- Closes the opening in a mandolin's head through which the neck is adjusted. The owner takes it off now and then with a screwdriver.
- Datum: the centre line of the head's flat front face; x = 0 at the back of the string nut, negative toward the tip.
- The opening is a round-ended slot 9 mm wide, from x = -20 to x = -66. On the centre line the wood is at least 6 mm thick from x = 0 to x = -12, and again beyond x = -67.
- Round flanges of 10.5 mm diameter stand on the face at x = -49 and x = -72, 16.5 mm to each side.
- Strings pass 3.5 mm above the face at the nut and 7 mm above it at their posts. The innermost two start 2.2 mm either side of the centre line and spread from there.
- No load. Handled with damp fingers.
- 3,000 a year.

This is a flat lid under moving strings, so it should be thin. I laser-cut it from 1.5 mm black ABS sheet, which leaves 2 mm below the strings where they are lowest.

Along the opening it is 16 mm wide. That covers the 9 mm slot by 3.5 mm on each side and stays about 3 mm clear of the nearest flanges. It widens toward the nut and tapers to a rounded tip at the other end. All corners have a 4 mm radius.

Two screws hold it, both on the centre line, because that is where the strings leave a gap for the screwdriver. They stand at x = -8 and x = -71, beyond the ends of the slot, where there is solid wood to bite. The holes are 2.4 mm, for 2.2 mm screws.

The part in FreeCAD (millimetres):

```python
"""Rod cover."""

import FreeCAD as App
import Part
from FreeCAD import Vector

COVER_T = 1.5
COVER_SCREWS = [(-8, 0), (-71, 0)]
SCREW_CLEAR = 2.4
COVER_OUTLINE = [(-1, 11), (-20, 8), (-66, 8), (-80, 0)]  # one half

outline = COVER_OUTLINE + [(x, -y) for x, y in COVER_OUTLINE[-2::-1]]
points = [Vector(x, y, 0) for x, y in outline]
profile = Part.Face(Part.makePolygon(points + [points[0]]))
cover = profile.extrude(Vector(0, 0, COVER_T))

upright_edges = [e for e in cover.Edges if e.BoundBox.ZLength > COVER_T / 2]
cover = cover.makeFillet(4, upright_edges)

for x, y in COVER_SCREWS:
    cover = cover.cut(Part.makeCylinder(SCREW_CLEAR / 2, COVER_T + 2, Vector(x, y, -1)))

result = cover
Part.show(result)
```
